A small spray drone keeps its radio and flight controller under a thin plastic cover, screwed to a flat metal plate. This part keeps spray out of the joint.

All sizes are from the cover's centre:
- The cover's flange is a hexagon, 217 mm across flats. Its corners are cut off at 228 mm across and rounded to 20 mm.
- The room under the cover starts as a hexagon 194 mm across flats, with 30 mm corners. Nothing may reach into it.
- Six M3 screws pass through, at the middle of each flat, 104 mm out.
- A metal ring round each screw, 5 mm across and 2 mm high, sets the gap between flange and plate.
- Protection to IP54, outdoors. The cover comes off for service, and the joint must seal again.
- 40 a year.

The rings fix the gap at 2 mm, so a soft sheet thicker than that gives the sealing pressure. I take 3 mm closed-cell foam, which is squeezed by a third and does not soak up water.

The outside follows the flange. The inside is a hexagon 196 mm across flats with 31 mm corners, 1 mm back from the cover's room on every side. That leaves a band 10.5 mm wide along the flats and 5.6 mm at the corners.

The six holes are 5 mm, to fit round the rings and not just the screws. At 104 mm out, each keeps 2 mm of foam outside it and 3.5 mm inside, so the seal runs on past the screw on the dry side.

It is a flat shape with no tool to pay for, so it is laser-cut in one piece. A ring without joints has no ends to leak.

CAD program (OpenSCAD, mm):

```openscad
// Cover gasket.

$fn = 96;

SPACER_R = 104;
COVER_FLAT = 108.5;
COVER_CORNER = 114;
COVER_ROWS = [[0, 97, 0, 30], [5, 94.5, 0, 30], [13, 80, -11, 28], [21, 62, -24, 26], [24.7, 48, -30, 24]];  // inside: height, half width, shift in y, corner radius
GASKET_STOCK = 3;
LIMITER_D = 5;
FLATS = [for (k = [0:5]) 60 * k - 30];

half = COVER_ROWS[0][1];
corner = COVER_ROWS[0][3];
eps = 0.01;

// hexagon by its distance from centre to flat, with a corner on +x
module hexagon(flat) {
    circle(r = flat / cos(30), $fn = 6);
}

module round_corners(r) {
    offset(r = r) offset(delta = -r) children();
}

module flange_outline(hole) {
    difference() {
        round_corners(20)
            intersection() {
                hexagon(COVER_FLAT);
                rotate(30) hexagon(COVER_CORNER);
            }
        for (a = FLATS)
            rotate(a) translate([SPACER_R, 0]) circle(d = hole);
    }
}

module gasket() {
    difference() {
        linear_extrude(GASKET_STOCK) flange_outline(LIMITER_D);
        // inside
        translate([0, 0, -eps])
            linear_extrude(GASKET_STOCK + 2 * eps)
                round_corners(corner + 1) hexagon(half + 1);
    }
}

gasket();
```
